- Holds a lithium battery down in a sealed housing and carries the circuit board above it.
- Datum: centre of the battery in plan; z 0 is the top of four fixing posts.
- Battery: 114 × 68 mm, 0.6 kg, its top at z −2. A 90 × 50 mm foam pad, 3 mm thick, fills that gap when squeezed.
- Posts: x ±66, y ±22, for 3.5 mm screws.
- Board: underside at z 8.5, with holes at x ±52, y −28 and 18, for 2.9 × 9.5 mm screws through 1.6 mm of board.
- The robot may be carried any way up, so the battery's 6 N can pull upward.
- Dry, warm air. The piece lies against lithium cells and must not feed a fire.
- One per robot, 30,000 a year.

Lying between cells and electronics, the piece is moulded in a V0 grade of PC-ABS, which puts itself out.

It is a 2 mm plate of 118 × 68 mm that covers the battery and spreads the pad's pressure. Four ears reach out to the posts, 144 mm overall. Two ribs along the top, 2.5 mm high, stiffen the span between the posts against the pad and the battery's 6 N.

Four 6 mm standoffs raise the board to z 8.5. Their screws pass 1.6 mm of board and enter by 7.9 mm, so the points stop 0.6 mm short of the plate's underside and cannot touch the battery.

All features rise from a flat underside, so the mould has a flat parting and no slides.

The model, in CadQuery:

```python
"""Battery carrier. z = 0 is its underside, over the middle of the battery."""

import math
import cadquery as cq

RIB = 1.5
DRAFT = 0.6
CLEAR_D = 3.9
SMALL_BOSS_D = 6
SMALL_PILOT_D = 2.3
SIDES = (-1, 1)
BOX_FLOOR = 32
BATTERY, BATTERY_Y = (114, 68, 38), 247  # twelve 18650 cells, 6S2P
PAD_SQUEEZED = 2
CARRIER_Z, CARRIER_T = BOX_FLOOR + BATTERY[2] + PAD_SQUEEZED, 2
CARRIER_POSTS = [(s * 66, BATTERY_Y + v * 22) for s in SIDES for v in SIDES]
BOARD_Y = 242
BOARD_Z = 80.5
BOARD_HOLES = [(s * 52, v * 23) for s in SIDES for v in SIDES]


def slope(degrees):
    return math.tan(math.radians(degrees))


def peg(d, z0, z1):
    """A round boss, that wide at its tip z1."""
    root = d / 2 + (z1 - z0) * slope(DRAFT)
    return cq.Solid.makeCone(root, d / 2, z1 - z0, cq.Vector(0, 0, z0))


def pilot(top, length, d):
    """The cored hole of a thread-forming screw."""
    r = d / 2 + 0.05
    profile = [
        (0, top),
        (r + 0.35, top),
        (r, top - 0.4),
        (r - length * slope(0.55), top - length),
        (0, top - length),
    ]
    return cq.Workplane("XZ").polyline(profile).close().revolve(360, (0, 0), (0, 1)).val()


standoffs = [(x, BOARD_Y - BATTERY_Y + y) for x, y in BOARD_HOLES]
ears = [(x, y - BATTERY_Y) for x, y in CARRIER_POSTS]
height = BOARD_Z - CARRIER_Z

arms = (
    cq.Workplane("XY")
    .pushPoints([(0, y) for _, y in ears[:2]])
    .box(2 * ears[-1][0] + 12, 14, CARRIER_T, centered=(True, True, False))
    .edges("|Z")
    .fillet(4)
)
plate = (
    cq.Workplane("XY")
    .box(BATTERY[0] + 4, BATTERY[1], CARRIER_T, centered=(True, True, False))
    .edges("|Z")
    .fillet(4)
    .union(arms)
)
ear_holes = cq.Workplane("XY").pushPoints(ears).circle(CLEAR_D / 2).extrude(CARRIER_T)

boss = peg(SMALL_BOSS_D, 1, height)
bosses = cq.Workplane("XY").pushPoints(standoffs).eachpoint(lambda loc: boss.moved(loc))

rib_height = CARRIER_T + 2.5 - 1
ribs = (
    cq.Workplane("XY", origin=(0, 0, 1))
    .pushPoints([(0, y) for y in (-12, 10)])
    .rect(96, RIB + 2 * rib_height * slope(DRAFT))
    .extrude(rib_height, taper=DRAFT)
)

core = pilot(height, height, SMALL_PILOT_D)
pilots = cq.Workplane("XY").pushPoints(standoffs).eachpoint(lambda loc: core.moved(loc))

result = plate.cut(ear_holes).union(bosses).union(ribs).cut(pilots)
```
